- Number needed: 400 a year, two in each delivery robot.
- Job: hold the upper end of a wheel suspension's coil spring, keep the spring straight, and back up the rubber pad that ends the upward travel.
- Datum: underside of a fixed washer, 16 mm outside, on an upright tube of 10 mm. The piece goes over the tube, below the washer.
- Spring: wire 3, outside 28, free length 120 mm, 4.4 N/mm. It stands on a lever whose upper face is 78 mm below the datum at rest, and should press with about 200 N there.
- Pad: 20 mm outside, 6 mm thick, on the same tube under the piece. Its lower face must stand 21 mm above the lever's resting face.
- Load: spring up to 290 N; the pad adds up to 700 N in a hard knock.
- No lubrication.

Two heights follow from the springing. About 200 N means pressing the spring from 120 to 74 mm, so the flange that it bears on is 78 - 74 = 4 mm thick. The pad's upper face stands 21 + 6 = 27 mm above the lever, which puts the guide's lower end 51 mm under the washer: a 47 mm shank below the flange.

The shank is 21 mm across inside a spring of 22 mm bore, so the coils stay straight with 0.5 mm a side. The flange is 30 mm, a little wider than the spring. A 10.2 mm bore slides over the tube.

Coils rub on the shank as the wheel moves, so I use acetal, which runs dry. The washer touches about 119 mm² of it; 990 N gives 8 MPa, which acetal bears easily. The piece is round throughout and is turned from rod in two chuckings, with a small chamfer at the lower end to lead into the spring.

The part in CadQuery (millimetres):

```python
"""Spring guide, upright as fitted. z = 0 is the flange's underside, where the spring bears; the washer's underside, the brief's datum, is at z = 4."""

import cadquery as cq

SPRING_D = 28
GUIDE_D = 21
GUIDE_L = 47
GUIDE_FLANGE = 4
ROD_TUBE, ROD_TUBE_FIT = (10, 0.8), 0.2  # the tube's outside diameter and wall; the guide's bore is ROD_TUBE_FIT wider than the tube

bore = ROD_TUBE[0] + ROD_TUBE_FIT
guide = (
    cq.Workplane("XZ")
    .moveTo(bore / 2, -GUIDE_L)
    .lineTo((GUIDE_D - 1) / 2, -GUIDE_L)
    .lineTo(GUIDE_D / 2, 0.5 - GUIDE_L)
    .lineTo(GUIDE_D / 2, 0)
    .lineTo((SPRING_D + 2) / 2, 0)
    .lineTo((SPRING_D + 2) / 2, GUIDE_FLANGE)
    .lineTo(bore / 2, GUIDE_FLANGE)
    .close()
    .revolve(360, (0, 0, 0), (0, 1, 0))
)

result = guide
```
